At the top of a glass condenser, cooling water rising in a central pipe must be turned sideways to a hose neck on the wall. Heights count from the end of that pipe, which is 20 mm wide with a 17 mm bore: the cooling coil round it reaches up to 3 mm, the neck's axis lies at 15 mm, and the neck, 10 mm wide with a 7 mm bore, is fused on from outside through a dome of 75 mm bore that is lowered over the part last. Inside is water at 1 bar above atmosphere, outside vacuum with vapour of water, ethanol or acetone at up to 99 °C; one goes into each of 3,000 condensers a year.

Two things fix the layout: the arm must pass over the coil, and the dome must pass over the arm.

- **Arm.** A 10 mm tube leaves level at 15 mm, so its underside clears the coil by 7 mm. It ends 36 mm from the axis. The corners of that end lie at 36.3 mm, and the dome, of 37.5 mm radius, slides down past them with 1.2 mm to spare. An arm 1 mm longer would have its corners at 37.34 mm, only 0.16 mm inside the dome. Glass tube of this width varies by more than that, so some domes would catch on the arm. The dome's designer is asked to let the neck reach 1 mm further in, to 36 mm from the axis, so that it meets the arm and can be fused to it from outside.
- **Riser.** It continues the central pipe at 20 mm with a 1.5 mm wall, so the two edges match when fused. With 2 bar across it, it carries 0.2 MPa × 8.5 / 1.5 = 1.1 MPa.
- **Top.** A half ball closes the riser. A flat end would bend under the pressure.

The piece is made from borosilicate tube on the glass lathe, with the arm sealed in, and annealed. Glass is the only choice here, since both ends are fused to glass.

The part in build123d (millimetres):

```python
"""Outlet tail. The central pipe ends at z = CORE_TOP (270); the brief's heights count from there."""

from math import cos, radians, sin
from build123d import *

JACKET_R = 40
JACKET_WALL = 2.5
COIL_Z = 26
CORE_D = 20
CORE_TOP = 270
OUTLET_Z = 285
PORT_ANGLE = 83
PORT_SEAL = JACKET_R - JACKET_WALL - 1.5  # the arm ends 1.5 short of the dome's wall, so that the dome slides past its corners; the neck is fused to it from outside
INLET, OUTLET = (Pos(0, 0, z) * Rot(0, 0, PORT_ANGLE) * Rot(0, 90, 0) for z in (COIL_Z, OUTLET_Z))


def outline(points, plane=Plane.XY):
    """A face from corners (x, y), rounded corners (x, y, r) and arcs (x, y, via x, via y)."""
    with BuildSketch(plane) as face:
        with BuildLine():
            for a, b in zip(points[-1:] + points, points):
                ThreePointArc(a[:2], b[2:], b[:2]) if len(b) == 4 else Line(a[:2], b[:2])
        make_face()
        for x, y, r in (p for p in points if len(p) == 3):
            fillet(face.vertices().sort_by_distance((x, y, 0))[0], r)
    return face.sketch


def turned(profile, place=Location()):
    """The (r, z) profile revolved about z."""
    with BuildPart() as part:
        revolve(outline(profile, Plane.XZ), Axis.Z)
    return part.part.moved(place)


def solid(profile, place=Location()):
    """The same, closed to the axis at both ends."""
    ends = [(0, p[1]) for p in (profile[-1], profile[0]) if p[0] > 0]
    return turned(profile + ends, place)


def on_ball(r, z, angle):
    """A point of a ball about height z; the angle counts from its top."""
    return r * sin(radians(angle)), z + r * cos(radians(angle))


def ball_arc(r, z, start, end):
    return [on_ball(r, z, start), (*on_ball(r, z, end), *on_ball(r, z, (start + end) / 2))]


def tube(d, wall, z0, z1, shut=False):
    """Profiles of a plain tube; shut rounds off its far end."""
    r, s = d / 2, d / 2 - wall
    if shut:
        return [(r, z0), *ball_arc(r, z1, 90, 0.0)], [(s, z0), *ball_arc(s, z1, 90, 0.0)]
    return [(r, z0), (r, z1)], [(s, z0), (s, z1 + 0.5)]


def glassware(main, arms=(), dips=()):
    """Arms open into the room; dips stand in it."""
    with BuildPart() as ware:
        for group in ([(Location(), main), *arms], *[[dip] for dip in dips]):
            for place, (outer, _) in group:
                add(solid(outer, place))
            for place, (_, inner) in group:
                add(solid(inner, place), mode=Mode.SUBTRACT)
    return ware.part


def outlet_tail():
    """Leads from the top of the core pipe to the wall."""
    outer, inner = tube(CORE_D, 1.5, CORE_TOP, OUTLET_Z + 5.5, True)
    return (outer, [(inner[0][0], CORE_TOP - 1), *inner[1:]]), [(OUTLET, tube(10, 1.5, 2, PORT_SEAL))]


result = glassware(*outlet_tail())
```
